- Links a servo arm to the horn of a control surface on a model aircraft, and must both push and pull.
- Arm and horn are plates 1.5 mm thick. Each has a 1.25 mm hole, countersunk to 2 mm from both sides, with a land 0.75 mm long.
- The hole axes are parallel. From the arm's hole as datum, the horn's hole is 73.3 mm aft, square to the axes, and 5.2 mm inboard along them.
- The arm's hole is 11.2 mm from the servo's axis and swings 45° each way. The stalled servo gives 0.15 N m.
- The link is hooked in before arm and horn are fitted, and must not work loose.
- Play at the control surface should stay near half a degree. The horn's hole is 12.5 mm from the surface's hinge.
- Used outdoors; 400 a year.

The stalled servo pushes hardest at the end of its swing, where its lever is 11.2 x cos 45° = 7.9 mm: 0.15/0.0079 = 19 N. Spring steel wire of 1.2 mm buckles at about π² x 200,000 x 0.102/73.4² = 37 N. Wire of 0.8 mm would buckle near 7 N. The 1.2 mm wire also leaves only 0.05 mm of clearance in each hole.

A Z-bend at each end holds the rod without clips. The wire steps 5.6 mm sideways through the plate: two bends of 2.4 mm radius with a short straight between them. As the main run leans 4°, the straight is 0.6 mm long at the arm and 1.0 mm at the horn, against a land of 0.75 mm. At the arm a bend so starts just inside the land, but it strays less than 0.01 mm there, which the clearance takes up. A tail reaching 5 mm beyond the step keeps it in.

The main run sits 2.8 mm beside the line of force. That bends the wire with 19 x 2.8 = 53 N mm, about 310 MPa. At half the buckling load, deflection raises this to about 700 MPa, which spring steel wire still bears.

The part in CadQuery (millimetres):

```python
"""Pushrod."""

from math import radians, tan
import cadquery as cq

BOARD = 5  # foam core between two kraft papers
GLUE = 0.1  # glue line, and play of a tab in its slot
HALF_SPAN = 380
WING_Z = 12  # flat underside
LEADING_EDGE = (-0.5, 5)
CREASES = ((24, 17), (44.5, 37), (89, 63))
HINGE = (153.5, 103.5)
TRAILING_EDGE = (207, 136.5)
NOSE_CORNER_Z = 24  # where the front facet, drawn on, meets the leading edge
FACET_SLOPES = (22, 6, 0, -8)
ELEVON_X = 97
REFLEX = 8  # degrees above the rear facet: the elevon lies parallel to the underside, which trims the wing at about 12 m/s
HORN_X = 133.5
HORN_HOLES = (12.5, 9.5, 6.5)
ROD_D = 1.2  # music wire
ROD_BEND_R = 2 * ROD_D
ROD_STEP = 2 * ROD_BEND_R + 0.8  # of each Z-bend; 0.8 is the straight between square bends, and the run's lean of 4 degrees makes it 0.6 at the arm and 1.0 at the horn
ROD_TAIL = 5
SERVO_X = 115  # underside of the lugs
SERVO_Y = 64.5  # output; it lies parallel to the hinge, so that the rod works in one plane
SERVO_W = 12.2
SERVO_UP = 6.8
COLLAR_H = 4
SPLINE_H = 3
ARM_T = 1.5
ARM_HOLES = (8.5, 11.2, 13.7, 16.2)
WING_FLOOR = WING_Z + BOARD
SERVO_Z = WING_FLOOR + BOARD + GLUE + SERVO_W / 2
ARM_TOP = SERVO_UP + COLLAR_H + SPLINE_H + 1.2


def swept(line, x):
    """The y of a spanwise line at station x."""
    return line[0] + (line[1] - line[0]) * x / HALF_SPAN


def wing_corners(x):
    """The upper surface at station x, from the nose corner over the creases to the trailing edge."""
    corners = [cq.Vector(x, swept(LEADING_EDGE, x), NOSE_CORNER_Z)]
    for line, slope in zip((*CREASES, TRAILING_EDGE), FACET_SLOPES):
        y = swept(line, x)
        corners.append(cq.Vector(x, y, corners[-1].z + (y - corners[-1].y) * tan(radians(slope))))
    return corners


ROOT, TIP = wing_corners(0), wing_corners(HALF_SPAN)
FACETS = [cq.Plane(a, xDir=b - a, normal=(b - a).cross(c - a)) for a, b, c in zip(ROOT, TIP, ROOT[1:])]
REAR_FACET = FACETS[-1]


def height_on(plane, x, y):
    return plane.origin.z - (plane.zDir.x * (x - plane.origin.x) + plane.zDir.y * (y - plane.origin.y)) / plane.zDir.z


def wing_top(x, y):
    return min(height_on(facet, x, y) for facet in FACETS)


def hinge_point(x):
    return cq.Vector(x, swept(HINGE, x), wing_top(x, swept(HINGE, x)))


HINGE_AXIS = (hinge_point(HALF_SPAN) - hinge_point(0)).normalized()
HINGE_PLANE = cq.Plane(hinge_point(ELEVON_X), xDir=HINGE_AXIS, normal=REAR_FACET.zDir)
ELEVON_PLANE = HINGE_PLANE.rotated((REFLEX, 0, 0))
SERVO_PLANE = cq.Plane((SERVO_X, SERVO_Y, SERVO_Z), xDir=(-HINGE_AXIS.y, HINGE_AXIS.x, 0), normal=HINGE_AXIS)
ARM_PIN = SERVO_PLANE.toWorldCoords((0, ARM_HOLES[1], ARM_TOP - ARM_T / 2))
HORN_PLANE = cq.Plane(hinge_point(HORN_X), xDir=ELEVON_PLANE.yDir, normal=HINGE_AXIS)
HORN_PIN = HORN_PLANE.toWorldCoords((HORN_HOLES[0] * 0, HORN_HOLES[0], 0))
ROD_PLANE = cq.Plane(ARM_PIN, xDir=HINGE_AXIS, normal=HINGE_AXIS.cross(HORN_PIN - ARM_PIN))


def rod_corners():
    """The wire's corners, from the tail at the servo arm to the tail at the horn."""
    horn, step, tail = ROD_PLANE.toLocalCoords(HORN_PIN), cq.Vector(ROD_STEP / 2, 0, 0), cq.Vector(0, ROD_TAIL, 0)
    return [-step - tail, -step, step, horn + step, horn - step, horn - step + tail]


path = cq.Wire.makePolygon(rod_corners()).fillet(ROD_BEND_R)
rod = cq.Workplane("XZ", origin=rod_corners()[0].toTuple()).circle(ROD_D / 2).sweep(path)

result = rod
```
